A camera box hangs freely on a turning drive and would go on swaying after every move, so it needs viscous damping of about 0.035 N m s between the box's end wall and the drive; three a year, outdoors. From the wall's inner face, a fixed 32 mm spigot stands out 3 mm on the axis, and four M3 screw tips on a 38 mm circle stand out 0.5 mm; the drive's drum, 46 mm across, begins at 2.5 mm, and holes in its side begin at 10.5 mm and must stay open. Floor ribs lie 25.5 mm from the axis.

A film of stiff grease between the drum and a ring round it damps without springs or wear, and fits in the few millimetres left. The ring is turned from 6061-T6, anodised black and glued on the spigot.

The bore is 46.4 mm, a film of 0.2 mm. The cup is 10 mm long, so it ends 0.5 mm short of the holes in the drum and overlaps it by 7.5 mm. With grease of 12 Pa s the damping is 2π × 0.023³ × 0.0075 × 12 / 0.0002 = 0.034 N m s.

The outside is 49 mm, which leaves a 1.3 mm wall and 1 mm to the ribs. The web on the wall is 2 mm thick and stays 0.5 mm from the drum's end. Four 3.4 mm holes in it clear the screw tips, so it sits flat.

The model, in CadQuery:

```python
"""Damper cup."""

import cadquery as cq

CLEAR = {3: 3.4, 4: 4.5, 6: 6.6}
SPIGOT_D = 32
HUB_BOLT_R = 19
SLEEVE_D = 46
DAMPER_D, DAMPER_L, DAMPER_WEB, DAMPER_FILM = 49, 10, 2, 0.2  # damping grease of 12 Pa s in the film gives 0.034 N m s


def damper_cup_section():
    """z = 0 lies on the end wall's inner face, and z points toward the drive."""
    c, r, bore, seat = 0.3, DAMPER_D / 2, SLEEVE_D / 2 + DAMPER_FILM, SPIGOT_D / 2
    return (
        cq.Workplane("XZ")
        .polyline([
            (seat + c, 0), (r, 0), (r, DAMPER_L), (bore + c, DAMPER_L),
            (bore, DAMPER_L - c), (bore, DAMPER_WEB), (seat, DAMPER_WEB), (seat, c),
        ])
        .close()
    )


cup = (
    damper_cup_section()
    .revolve(360, (0, 0), (0, 1))
    .copyWorkplane(cq.Workplane("XY", origin=(0, 0, DAMPER_WEB)))
    .polarArray(HUB_BOLT_R, 45, 360, 4)
    .hole(CLEAR[3], DAMPER_WEB)
)

result = cup
```
